Small pieces join the upright side plates of an indoor teaching rover to its deck, eight to a rover and 8,000 a year. Taking the corner between plate face and deck underside as datum, two M3 screws hold the piece to the plate at 7 and 18 mm down, with heads 5.6 mm wide and 2.4 mm high on the piece's side, and one M3 deck screw comes down 6 mm from the plate, reaching 5 mm below the deck. The deck screw must find a fixed thread, since no spanner reaches it; a self-clinching nut with a 4.2 mm shank 0.9 mm long and a 6.3 mm body is in stock. A knock at a wheel puts up to 60 N on the deck screw.

At 8,000 a year a blanking die pays, so this is a stamped and bent angle of 1.5 mm DC01 steel, blackened against rust in dry rooms. The 0.9 mm shank of the clinch nut stays inside that thickness.

The worst bending is at the corner, where the long leg leaves the bend: 60 N at 5.25 mm from the middle of that leg's thickness is 315 N mm, and a 10 mm wide leg has 10 × 1.5² / 6 = 3.75 mm³, so 84 MPa. That is about 60% of what soft sheet steel bears before it yields.

The inside bend radius is 1 mm, so the bend ends 2.5 mm from the plate. The nut's body begins at 2.85 mm and sits on flat metal. The deck screw passes the upper screw's head with 0.6 mm to spare. The long leg is 23 mm, with a round end 5 mm beyond the lower screw, and the short leg is 11 mm. The plate screws get 3.4 mm holes. The nut's hole is drilled after bending.

The model, in build123d:

```python
"""Bracket. The long leg lies on z = 0, the plate's face, and runs down it along +y; the short leg stands on y = 0, the deck's underside."""

from build123d import *

SHEET = 3  # cast acrylic
M3_FREE = 3.4
DECK_TOP = 129
DECK_UNDER = DECK_TOP - SHEET
BRACKET_SCREW_Z = (119, 108)
BRACKET_T, BRACKET_R, BRACKET_W = 1.5, 1, 10
BRACKET_REACH, CLINCH_AT = 11, 6
CLINCH_SHANK = (4.2, 0.9)
BRACKET_DROPS = tuple(DECK_UNDER - z for z in BRACKET_SCREW_Z)


def corners_at(sketch, points):
    return [sketch.vertices().sort_by_distance((*point, 0))[0] for point in points]


length = BRACKET_DROPS[-1] + BRACKET_W / 2
with BuildPart() as bracket:
    with BuildSketch(Plane.YZ) as section:
        Polygon((0, 0), (length, 0), (length, BRACKET_T), (BRACKET_T, BRACKET_T), (BRACKET_T, BRACKET_REACH), (0, BRACKET_REACH), align=None)
        fillet(corners_at(section, [(0, 0)]), BRACKET_R + BRACKET_T)
        fillet(corners_at(section, [(BRACKET_T, BRACKET_T)]), BRACKET_R)
    extrude(amount=BRACKET_W / 2, both=True)
    with BuildSketch():
        SlotOverall(2 * length, BRACKET_W, rotation=90)
        with Locations(*[(0, drop) for drop in BRACKET_DROPS]):
            Circle(M3_FREE / 2, mode=Mode.SUBTRACT)
    extrude(amount=BRACKET_REACH, mode=Mode.INTERSECT)
    with BuildSketch(Plane.XZ), Locations((0, CLINCH_AT)):
        Circle(CLINCH_SHANK[0] / 2)
    extrude(amount=-BRACKET_T, mode=Mode.SUBTRACT)

result = bracket.part
```
